Background: near the wrist of a touch sleeve, an air pouch swells through a round opening and presses on the skin. A soft patch has to close that opening.

Requirements:
- Opening 26 mm across in a 1 mm knit; the patch is sewn to its skin side, where the radius is 25 mm
- The pouch's working face is 25 mm across and moves 7 mm toward the arm
- The patch may take no more than 1 N of the push at full stroke
- The next opening round the arm is 34 mm away, centre to centre, and has its own patch; the next along the arm is 37 mm away
- Patches must not overlap
- Bare skin, sweat, repeated washing
- 40 a year

Softness decides the cloth. A very soft rib knit of 0.12 N/mm takes 0.12 × 7 = 0.84 N at full stroke, inside the 1 N allowed. It is 1 mm thick and cut as a plain disc, which has no corner to lift or rub on the skin.

The diameter is 36 mm. Centred on the 26 mm opening, that gives a 5 mm lap for a zigzag stitch over the edge, and it leaves 1 mm to the next patch along the arm.

Round the arm there is less room, since the two openings are only 34 mm apart. Each disc is therefore sewn about 2 mm outward of its opening's centre. The two then clear each other by 1 mm, and the lap between them falls to about 3.5 mm, its narrowest place.

The part in FreeCAD (millimetres):

```python
"""Wrist membrane."""

import FreeCAD as App
import Part
from FreeCAD import Vector
from math import atan, cos, degrees, radians, sin, tan

PITCH = 37
STATIONS = [40 + PITCH * k for k in range(4)]
WRIST_R, TAPER = 21.3, 0.092  # the skin's radius at the wrist edge, and its growth for each mm
SLANT = degrees(atan(TAPER))
INNER_T = 1
MEMBRANE_D = 36


def skin(x):
    return WRIST_R + TAPER * x


def spot(x, angle, r):
    return Vector(x, r * sin(radians(angle)), r * cos(radians(angle)))


def cone_strip(span, wrap, lift):
    """A layer of the inner knit's thickness, between two angles."""
    points = [spot(x, wrap[1], skin(x) + lift + h) for x, h in ((span[0], 0), (span[1], 0), (span[1], INNER_T), (span[0], INNER_T))]
    cut = Part.Face(Part.makePolygon(points + points[:1]))
    return cut.revolve(Vector(0, 0, 0), Vector(1, 0, 0), wrap[1] - wrap[0])


def window(x, d, lift):
    """A circle of the flat knit as it lies wrapped, carried through the knit toward the arm's axis."""
    middle = lift + INNER_T / 2
    rim = [(x + d / 2 * cos(radians(a)) * cos(radians(SLANT)), d / 2 * sin(radians(a))) for a in range(0, 360, 15)]
    rings = []
    for z in (skin(x) / 2, skin(x) + 4):
        curve = Part.BSplineCurve()
        curve.interpolate(
            Points=[Vector(u, z * tan(s / (skin(u) + middle)), z) for u, s in rim],
            PeriodicFlag=True,
            Parameters=[float(i) for i in range(len(rim) + 1)],
        )
        rings.append(Part.Wire([curve.toShape()]))
    return Part.makeLoft(rings, True, True)


def make_membrane(k):
    """Very soft rib knit, 0.12 N/mm, that lets the pouch swell into the skin. It lies on the inner knit's skin side, and a zigzag stitch covers its edge."""
    x = STATIONS[k]
    strip = cone_strip((x - PITCH / 2, x + PITCH / 2), (-50, 50), -INNER_T)
    return strip.common(window(x, MEMBRANE_D, -INNER_T))


result = make_membrane(0)
Part.show(result)
```
